Five times a year we need the left one of two doors that close the front of a cabinet case 1,100 mm wide and 740 mm high. From the case's lower left corner, right and up, it carries a swing handle with a 22 mm boss at (505, 434) and M5 screws 30 and 125 mm below that, a switch magnet on M4 screws at (440, 672) and (456, 672), and a document pocket on four M4 screws, 376 × 196 mm about (248, 355). Its hinges are welded inside, 10 mm from the left edge, a 15 mm deep stiffening frame lies against its inner face, the case's front stands 22 mm behind the door's outer face, and people pull the handle with up to 100 N.

The door is a shallow pan of 1.5 mm DC01 sheet, laser-cut and folded on all four sides. A flat sheet of this size would flap and show a raw edge. Rims 18 mm deep hide the 15 mm frame and stop 4 mm short of the case.

The pan measures 545 × 734 mm. That leaves 2 mm at the hinge edge, 3 mm at top and bottom, and 3 mm to the case's middle, so two such doors stand 6 mm apart. The rims end short of the corners, so each can be folded without hitting the next.

All holes are cut in the flat: 22.3 mm for the handle's boss, 5.5 mm for its screws and 4.5 mm for magnet and pocket. The screws pass through the sheet into threads in the fittings, so nothing has to be tapped in thin sheet. Powder coating follows welding.

CAD program (CadQuery, mm):

```python
"""Upper left door."""

import math

import cadquery as cq

BACK = (0, 1, 0)
CLEAR = {3: 3.4, 4: 4.5, 5: 5.5, 6: 6.6, 8: 9, 12: 13.5}
CAB_W = 1100
CAB_MID = CAB_W / 2
UPPER_H = 740
SKIN = 1.5
DOOR_EDGE, DOOR_GAP, DOOR_D = 2, 6, 18
DOOR_W = CAB_MID - DOOR_EDGE - DOOR_GAP / 2
HANDLE_X = CAB_MID - 45
SPINDLE_UP = 64
HANDLE_SCREWS = (-30, -125)
POCKET_AT, POCKET_SCREWS = (248, 355), (376, 196)
SWITCH_X = 102
MAGNET_DROP = 68
MAGNET_SCREW = 8
PANEL_HOLE = 22.3  # IEC 60947-5-1 control hole

tall = UPPER_H - DOOR_GAP
bend = 2 * SKIN
middle = (CAB_MID - (DOOR_W + DOOR_GAP) / 2, 0, UPPER_H / 2)
spindle_z = UPPER_H / 2 + SPINDLE_UP


def flange(out, reach, span):
    """A flange bent back at an inside radius of SKIN, its outer face at reach from the middle along out."""
    flat = reach - bend
    s = math.sqrt(0.5)
    normal = cq.Vector(*out).cross(cq.Vector(*BACK))
    return (
        cq.Workplane(cq.Plane(origin=middle, xDir=out, normal=normal.toTuple()))
        .moveTo(flat, 0)
        .threePointArc((flat + bend * s, bend - bend * s), (reach, bend))
        .lineTo(reach, DOOR_D)
        .lineTo(reach - SKIN, DOOR_D)
        .lineTo(reach - SKIN, bend)
        .threePointArc((flat + SKIN * s, bend - SKIN * s), (flat, SKIN))
        .close()
        .extrude(span / 2, both=True)
    )


door = (
    cq.Workplane("XZ", origin=middle)
    .rect(DOOR_W - 2 * bend, tall - 2 * bend)
    .extrude(-SKIN)
)
for way in (-1, 1):
    door = door.union(flange((way, 0, 0), DOOR_W / 2, tall - 6.5))
    door = door.union(flange((0, 0, way), tall / 2, DOOR_W - 6.5))

front = cq.Workplane("XZ")
result = (
    door.copyWorkplane(front)
    .pushPoints([(CAB_MID - SWITCH_X + k * MAGNET_SCREW, UPPER_H - MAGNET_DROP) for k in (-1, 1)])
    .hole(CLEAR[4], SKIN)
    .copyWorkplane(front)
    .pushPoints([(HANDLE_X, spindle_z)])
    .hole(PANEL_HOLE, SKIN)
    .copyWorkplane(front)
    .pushPoints([(HANDLE_X, spindle_z + z) for z in HANDLE_SCREWS])
    .hole(CLEAR[5], SKIN)
    .copyWorkplane(front)
    .center(*POCKET_AT)
    .rarray(*POCKET_SCREWS, 2, 2)
    .hole(CLEAR[4], SKIN)
)
```
